- Carries a corrugated hose conduit, 15.8 mm outside, along a robot's upper arm.
- Datum: the arm's axis and the holder's middle. The arm is a painted tube, 90 mm across. It may not be drilled, and the holder should go on and come off with the arm complete.
- A rubber ring on the tube begins 9 mm to one side of the middle, and the holder must stay off it. Further on that side, 38 mm from the middle, the arm has widened to 108 mm; the conduit runs on past it and may not rub.
- The conduit drags and twists as the arm moves; neither it nor the holder may creep.
- People work beside the arm. 300 a year.

One screw should do everything: close a strap round the arm and close two jaws round the conduit. So the holder is a ring with a single 3 mm slit that runs out through the conduit's eye. An M4 screw crosses it midway between tube and eye, with its nut started in a 2 mm hexagon pocket.

It is printed in PA12, because the strap has to flex, and because the cross hole and nut pocket would need a mould with slides, which 300 a year don't pay for. Opened by 87 mm to pass over the tube, a strap 4.4 mm thick strains by about 87 x 4.4 / (3π x 47.3²) = 1.8%, which PA12 recovers from.

The eye's centre lies 68 mm from the axis. The conduit's near side is then at 60.1 mm and clears the arm's 54 mm radius by 6 mm. The jaws are 16 mm long for grip and end 1 mm short of the rubber ring; the strap is only 10 mm wide.

With sharp edges the holder wouldn't be fit to move beside people. So all its outside edges and corners, those of strap, shoulders and jaws, are rounded to 1 mm.

The model, in build123d:

```python
"""Upper arm holder."""

import math
from collections import namedtuple
from types import SimpleNamespace
from build123d import *

UPPER_ARM = 425
RATIO, EFFICIENCY = 100, 0.72
CLEAR = {2: 2.4, 2.5: 2.9, 3: 3.4, 4: 4.5, 5: 5.5, 6: 6.6, 8: 9, 10: 11}


def nonius(reader, pairs, pole, rows, d):
    """An encoder ring. The reader's pole width and the spacing of its two Hall rows fix both tracks, and the reader lies midway over them."""
    master = pairs * pole / math.pi
    return SimpleNamespace(reader=reader, pairs=pairs, pole=pole, d=d, read_radius=master - rows / 2)


def cartridge(**sizes):
    """A joint's drive line. Its z runs from the housing's front face toward the cover; the stations follow from the widths."""
    j = SimpleNamespace(**sizes)
    j.rated = int(j.motor_torque * RATIO * EFFICIENCY)
    j.race_foot = j.front_wall + 0.5
    j.tie_seat = j.front_wall + j.tie_m + 0.5
    j.cup_top = j.cup_foot + j.cup_length
    j.nose = j.cup_top + 0.5
    j.gear_top = j.nose + 1
    j.gear_foot = j.gear_top - j.gear_width
    j.wave_foot = j.cup_top - j.wave_width
    j.shaft_foot = j.cup_top - WAVE_RECESS
    j.spring = j.nose + SEAL_WIDTH + 1
    j.bearing_foot = j.spring + SPRING_HEIGHT
    j.bearing_top = j.bearing_foot + BEARING_WIDTH
    j.collar_top = j.bearing_top + j.end_winding
    j.stator_foot = j.bearing_top - j.winding_well
    j.stator_top = j.stator_foot + j.stator_length
    j.plate_foot = j.stator_top + 0.5
    j.support_top = j.plate_foot + PLATE_PILOT
    j.plate_top = j.plate_foot + PLATE_THICKNESS
    j.rear_foot = j.plate_top - BEARING_WIDTH
    j.control = j.plate_top + j.post_length
    j.drive = j.control + BOARD + BOARD_GAP
    j.track = j.control - READ_GAP
    j.tube_top = j.track - 2
    j.shaft_top = j.track - 2.5
    j.nut_top = j.shaft_top - MOTOR_RING_SEAT
    j.hub_top = j.nut_top - NUT_HEIGHT
    j.nut_thread = j.journal - 2
    j.ring_pilot = j.journal - 3
    j.tail_foot = j.tube_top - OUTPUT_RING_SEAT - RUN_OUT - BEARING_WIDTH
    j.flange_face = -j.gap - j.flange_thickness
    return j


BEARING_WIDTH = 4  # series 67
SEAL_WIDTH = 4
PLATE_THICKNESS, PLATE_PILOT = 5, 1.5
SPRING_HEIGHT = 1
MOTOR_RING_SEAT, OUTPUT_RING_SEAT, RUN_OUT = 3, 5, 1.5
NUT_HEIGHT = 3
WAVE_RECESS = 1.5
BOARD = 1.6
BOARD_GAP = 5
READ_GAP = 1.5  # a reader 1 high, and 0.5 of air
LARGE = cartridge(
    name="Large", size=25, motor_torque=1.7, peak=160, seat=85, gap=3, front_wall=5,
    flange="Large output flange", spigot=86, lap=10.5, rim_m=4, rim_count=16, flange_thickness=6, flange_well=62, hub=20, hub_length=16, tube=17, cable_bore=13, sleeve_circle=26,
    race=55, lip_seal=63, rollers=58, roller=6, static_kn=18, ring_top=18, fix_m=4, fix_count=16, fix_circle=75, fix_length=12, guide=(5, 50),
    out_m=4, out_count=12, out_circle=46, out_length=12, out_pin=(4, 12), out_pin_angles=(15, 135, 285), tie_m=4, tie_length=45,
    cup=62.4, cup_foot=16, cup_length=31.5, boss=40, boss_thickness=3, cup_m=6, cup_count=8, cup_circle=30, cup_screw=10,
    gear_pilot=67, gear_width=10, wave_width=10, wave_m=3, wave_circle=24, wave_length=12,
    journal=30, bearing=37, tail=23, magnet_bore=32, stator=76, stator_bore=55, stator_length=30, end_winding=3.5, winding_well=3, shrink=0.08,
    small_m=2.5, brake=62, brake_length=12, brake_m=3, brake_circle=55, brake_screw=12, motor_ring=nonius("iC-MU", pairs=64, pole=1.28, rows=3.6, d=56),
    post_length=17, post_stud=4, post_circle=70, post_flats=4.5, board=84, board_hole=18, bundle=4.2, lead_radius=34.5, lead_slot=15, plug_slot=18, riser=36,
    stacker_at=(22, -9), pegs=(3, 4.7, 7.7), coil_lead=9, socket_angles=(135, 270, 40, -30, 0), socket_reach=(20, 21, 21, 11, 11))
ELBOW = SimpleNamespace(name="Elbow", j=LARGE, d=98, wall=4.5, length=124, cross=66, neck=90, blend=10, rear_bore=86, core=70, wear_bore=91, cap=81, cap_wall=2.5, ring_height=6.5)
ELBOW.branch = 62
BAND = 1  # the flat rings' thickness
UPPER_TUBE = SimpleNamespace(d=ELBOW.neck, wall=4, bore=83, way=ELBOW.core, screws=10, strap=4.5, start=104, end=UPPER_ARM - ELBOW.branch)
CONDUIT, STRAP_WIDTH, EYE_RISE, EYE_WALL, SADDLE, SLIT, NUT_POCKET = 15.8, 10, 23, 3, 16, 3, 2
ROUNDING = 1  # of all outside edges, for the people beside the arm


def frame(origin, z, x):
    return Plane(origin, x_dir=x, z_dir=z).location


def half_section(*corners):
    """The sketch of a turned piece from its corners (diameter, z); a third number chamfers that corner."""
    plain = [Vector(c[0] / 2, c[1]) for c in corners]
    points = []
    for k, corner in enumerate(corners):
        neighbours = (plain[k - 1], plain[(k + 1) % len(plain)])
        points += [plain[k] + (n - plain[k]).normalized() * corner[2] for n in neighbours] if len(corner) > 2 else [plain[k]]
    with BuildSketch(Plane.XZ) as sketch:
        Polygon(*points, align=None)
    return sketch.sketch


Holes = namedtuple("Holes", "name places d depth through pitch sink reamed flat", defaults=(True, 0, 0, False, False))


def clearance(name, places, m, depth, sink=0):
    return Holes(name, places, CLEAR[m], depth, sink=sink)


def drill(*patterns):
    """Cuts hole patterns in the part being built. A blind thread's core hole goes two pitches deeper."""
    for h in patterns:
        air = BAND if h.sink else 0.1
        mouth = [(h.sink + 2 * air, air), (h.d, (h.d - h.sink) / 2)] if h.sink else [(h.d, air)]
        core = [(h.d - h.pitch, -h.depth), (h.d - h.pitch, -h.depth - 2 * h.pitch)] if h.pitch and not h.through else []
        wall = [*mouth, (h.d, -h.depth), *core]
        hole = Solid.revolve(half_section((0, air), *wall, (0, wall[-1][1])).face(), 360, Axis.Z)
        with Locations(*h.places):
            add(hole, mode=Mode.SUBTRACT)


def holder_screw_place(tube):
    return frame((tube.d / 2 + (EYE_RISE - CONDUIT / 2) / 2 + 0.5, SADDLE / 2, 0), (0, 1, 0), (0, 0, 1))


def holder_nut_place(tube):
    return holder_screw_place(tube) * frame((0, 0, NUT_POCKET - SADDLE), (0, 0, -1), (1, 0, 0))


tube = UPPER_TUBE

eye = tube.d / 2 + EYE_RISE
with BuildPart() as holder:
    Cylinder(tube.d / 2 + tube.strap, STRAP_WIDTH)
    fillet(holder.edges().filter_by(GeomType.CIRCLE), ROUNDING)
    Box(eye, SADDLE, SADDLE, align=(Align.MIN, Align.CENTER, Align.CENTER))
    Box(tube.d / 2 + 4, 2 * SADDLE + 4, SADDLE, align=(Align.MIN, Align.CENTER, Align.CENTER))
    with Locations((eye, 0, 0)):
        Cylinder(CONDUIT / 2 + EYE_WALL, SADDLE)
    Box(2 * eye, SLIT, SADDLE, align=(Align.MIN, Align.CENTER, Align.CENTER), mode=Mode.SUBTRACT)
    # Shoulders and jaws are rounded before the bores are cut, whose own edges lie on tube and conduit.
    outline = [e for e in holder.edges() if abs(e.center().Z) > SADDLE / 2 - 0.01 and e.center().X > 0.01]
    corners = [e for e in holder.edges() if abs(e.center().Z) < 0.01 and (e.center().X > eye or (e.center().X > tube.d / 2 + 3 and abs(e.center().Y) > SADDLE))]
    fillet(outline + corners, ROUNDING)
    with Locations((eye, 0, 0)):
        Hole(CONDUIT / 2)
    Hole(tube.d / 2 + 0.1)
    with BuildSketch(holder_nut_place(tube)):
        RegularPolygon(3.65, 6, major_radius=False)
    extrude(amount=NUT_POCKET, mode=Mode.SUBTRACT)
    drill(clearance("clamp screw hole", [holder_screw_place(tube)], 4, SADDLE))

result = holder.part
```
